Three arms hold the ring-shaped duct round each stern propeller of an underwater vehicle. Two propellers and ten vehicles make sixty arms a year.

Distances run aft from the hub's front face and out from the shaft's axis. The hub is aluminium 6061, 120 mm in diameter for the first 14 mm, then tapers to 79 mm at 36 mm. The duct is PVC with a 292 mm bore and a 12 mm wall, and starts level with the hub's face. An M5 countersunk screw, 25 mm long, comes in radially through the duct at 22 mm, one for each arm. The propeller's blades begin at 43 mm.

Let the duct carry as much as the propeller's whole thrust, 1,200 N fore and aft, shared by the three. Water flows past the arm into the propeller, so keep it slim across the flow. The duct must come off for repair.

Each strut takes 400 N at the duct, 86 mm out from the hub: 34 N m. The load lies along the flow, so the strut can be deep that way and thin across it. I cut it from 9.5 mm plate, 23 mm deep at the hub: 9.53 x 23² / 6 = 840 mm3, which gives 41 MPa. 6061-T6 keeps roughly 110 beside a weld.

The inner end is cut to the hub's shoulder, partly on the cylinder and partly on the taper. That sets its place along the shaft and out from it, but not around it: a jig, screwed to the outer ends, must hold the three 120° apart while they are welded, or they miss the duct's screws.

The outer end is a flat face 145.9 mm from the axis. At 9.5 mm width the duct's curve drops by less than 0.1 mm, so a flat face fits and needs no machining. About 13 mm of the screw reach into it, and the M5 thread is 15 mm deep; unscrewing three frees the duct.

The rear edge is at 30 mm, 13 ahead of the blades.

CAD program (FreeCAD, mm):

```python
"""Duct strut. z runs aft along the shaft; the hub's front face lies at z = 48."""

import FreeCAD as App
import Part
from FreeCAD import Vector

STEP = (120, 48)  # shoulder that carries shroud or duct: diameter, z
PILOT = (74, 85)  # diameter, z of the nose
DUCT_BORE = 292
DUCT_BOLT_SEAT = 14
STRUT_T = 9.53
STRUT_SCREW = 22
PITCH = {5: 0.8}
PORT = Vector(1, 0, 0)


def tap(shape, at, out, thread, depth):
    """A blind thread, with the core hole below it."""
    core, floor = round(thread - PITCH[thread], 1), depth + 3 * PITCH[thread]
    inward = out * -1
    tool = Part.makeCylinder(thread / 2, depth, at, inward).fuse([
        Part.makeCylinder(core / 2, floor - depth, at + inward * depth, inward),
        Part.makeCone(core / 2, 0, 0.3 * core, at + inward * floor, inward),
    ]).removeSplitter()
    return shape.cut(tool)


def hub_flank():
    """Diameter and z, from the motor's shoulder to its nose."""
    (hub, front), (pilot, nose) = STEP, PILOT
    return (hub, front), (hub, front + DUCT_BOLT_SEAT), (pilot + 5, nose - 1)


def make_duct_strut():
    (foot, knee, top), tip = (Vector(d / 2, 0, z) for d, z in hub_flank()), DUCT_BORE / 2 - 0.1
    low, high, level = (foot + knee) * 0.5, (knee + top) * 0.5, foot.z + STRUT_SCREW
    bend = Vector(knee.x, 0, level + 8)
    corners = [low, Vector(tip, 0, level - 12), Vector(tip, 0, level + 8), bend, high, knee]
    profile = Part.Face(Part.makePolygon(corners + corners[:1]))
    profile.translate(Vector(0, -STRUT_T / 2, 0))
    strut = profile.extrude(Vector(0, STRUT_T, 0))
    strut = strut.makeFillet(10, [e for e in strut.Edges if e.CenterOfMass.distanceToPoint(bend) < 0.01])
    return tap(strut, Vector(tip, 0, level), PORT, 5, 15)


result = make_duct_strut()
Part.show(result)
```
